A telescope's secondary mirror, 310 mm across and 7.2 kg, hangs from this part, which in turn sits on the focuser's quill.

Datum: the axis and the face of the quill's flange, 100 across with a 25 bore and four M5 threads on a 76 circle at 45°. The mirror's back carries three bonded metal pucks, 40 across, at 90 radius (45°, 165°, 285°), each with one central M5 thread. The gap to them is about 2 mm, and the mirror's tilt must be set and locked there, with a key from the quill's side.

Should a bond fail, three 12 mm posts at 162 radius (105°, 225°, 345°), each with an M5 thread in its end, catch the glass by its rim. The baffle round it all is 349.9 inside. It faces up, down and sideways in night air. Ten a year.

Tilting calls for a stiff, flat base, so I take 12.7 mm 6061 plate, laser-cut, drilled in a jig and anodised black.

The body is a disc of 230. That covers the pucks, whose outer edges lie at 110 mm radius. A 40 mm hole in the middle saves weight on the moving slide.

The catch posts stand outside the glass, at 162 mm. A full disc that size would be mostly dead mass, so three arms 18 wide reach out between the pucks. Their round ends stop at 171 mm, 4 short of the baffle.

At each puck a clearance hole takes the M5 that pulls. Two M5 threads, 12 mm to either side, take grub screws that push. Working against each other across the 2 mm gap, they set the tilt and lock it. The full plate thickness gives the grub screws 12.7 mm of thread.

The model, in OpenSCAD:

```openscad
// Secondary holder. z = 0 is the side toward the mirror; the quill's flange bears on the other side, at z = 12.7.

$fn = 96;

HOLDER_D = 230;
HOLDER_T = 12.7;
HOLDER_BORE = 40;
PUCK_R = 90;
PUSH_APART = 12;
KEEPER_R = 162;
HOLDER_ARM = 18;
HOLDER_SCREW_R = 38;
SCREW_D = 5;
SCREW_CLEARANCE = 5.5;

PUCK_TURNS = turns(3, 45);
KEEPER_TURNS = turns(3, 105);

function turns(count, first = 0) = [for (k = [0 : count - 1]) first + 360 * k / count];

// Places on a circle
module axial(r, angles) {
    for (a = angles)
        rotate(a)
            translate([r, 0])
                children();
}

module arm() {
    hull()
        for (x = [PUCK_R, KEEPER_R])
            translate([x, 0])
                circle(d = HOLDER_ARM);
}

module outline() {
    circle(d = HOLDER_D, $fn = 360);
    axial(0, KEEPER_TURNS)
        arm();
}

linear_extrude(HOLDER_T)
    difference() {
        outline();
        circle(d = HOLDER_BORE);

        // Keeper screws
        axial(KEEPER_R, KEEPER_TURNS)
            circle(d = SCREW_CLEARANCE);

        // Holder screws
        axial(HOLDER_SCREW_R, turns(4, 45))
            circle(d = SCREW_CLEARANCE);

        // Puck screws, each between two threads for push screws
        axial(PUCK_R, PUCK_TURNS) {
            circle(d = SCREW_CLEARANCE);
            for (side = [-1, 1])
                translate([0, side * PUSH_APART])
                    circle(d = SCREW_D);
        }
    }
```
